An indoor helium blimp is trimmed in pitch by steel discs at its nose, and we need the piece that carries them.

It sits on the inflated nose, a sphere of 363 mm outside radius in thin polyurethane skin at 300 Pa. Its axis is square to the skin and points ahead, 8° above level. The discs are 30 mm across and 1 mm thick, 5.5 g each, with a 2.7 mm hole. One M2.5 × 12 screw holds them. Users fit anything from none to eight, and the same screw must clamp any number. Its tip must never reach the skin.

A cord eye begins 44 mm from your axis; stay clear of it. Indoor use, frequent changes of discs, 5 pieces a year.

With no discs the screw goes in its full 12 mm; with eight it goes in only 4 mm. That range sets the height. The post stands 14 mm high with a hole 13 mm deep, so the bare screw stops 1 mm above the hole's end and a further 1 mm of nylon covers the skin. A heat-set brass insert, 4 mm long, sits at the top, where eight discs still leave it full thread. It also survives repeated changes better than threads in plastic.

The discs stick out almost level: 44 g at about 18 mm from the skin makes 8 N mm. A foot 40 mm across, hollowed to the nose's radius, spreads this over the soft skin and gives the glue its area. Its edge is 1 mm thick, and a cone carries the load from the 8 mm post into it.

It is sintered in PA12 with the hole upright: light, and no tool for so few.

CAD program (OpenSCAD, mm):

```openscad
// Nose post. Its foot lies on the nose cap, and the trim discs are screwed to its top.

$fn = 96;

HULL_R = 591;  // widest section
FORE_ARCS = [[1800, 12], [950, 50]];  // radius and last lean; a sphere closes the nose
FILM = 0.25;
NOSE_FOOT_D = 40;
NOSE_FOOT_T = 1;
NOSE_POST_H = 14;
POST_D = 8;
M25_HOLE = 2.7;
INSERT_D = 3.5;
INSERT_DEEP = 5;
eps = 0.01;

// Hull radius at the end of fore arc i, when it starts at radius r with the given lean.
function fore_end_r(r = HULL_R, lean = 0, i = 0) =
    i == len(FORE_ARCS) ? r :
    fore_end_r(r - FORE_ARCS[i][0] * (cos(lean) - cos(FORE_ARCS[i][1])), FORE_ARCS[i][1], i + 1);

NOSE_R = fore_end_r() / cos(FORE_ARCS[len(FORE_ARCS) - 1][1]);
radius = NOSE_R + FILM;

// Height at x of a circle of radius r around the nose's centre; the foot's underside peaks at 0.
function cap_z(r, x) = sqrt(r * r - x * x) - radius;

// Room under z = 0 for a heat-set insert, and beyond it for the screw's end.
module insert_hole(depth) {
    translate([0, 0, -INSERT_DEEP])
        cylinder(d = INSERT_D, h = INSERT_DEEP + eps);
    translate([0, 0, -depth])
        cylinder(d = M25_HOLE, h = depth);
}

module foot_profile() {
    polygon(concat(
        [for (x = [0 : NOSE_FOOT_D / 2]) [x, cap_z(radius, x)]],
        [for (x = [NOSE_FOOT_D / 2 : -1 : 0]) [x, cap_z(radius + NOSE_FOOT_T, x)]]
    ));
}

module post_profile() {
    polygon([
        [0, 0],
        [NOSE_FOOT_D / 2 - 2, 0],
        [POST_D / 2, NOSE_POST_H / 2],
        [POST_D / 2, NOSE_POST_H],
        [0, NOSE_POST_H]
    ]);
}

difference() {
    rotate_extrude()
        union() {
            foot_profile();
            post_profile();
        }
    translate([0, 0, NOSE_POST_H])
        insert_hole(NOSE_POST_H - NOSE_FOOT_T);
}
```
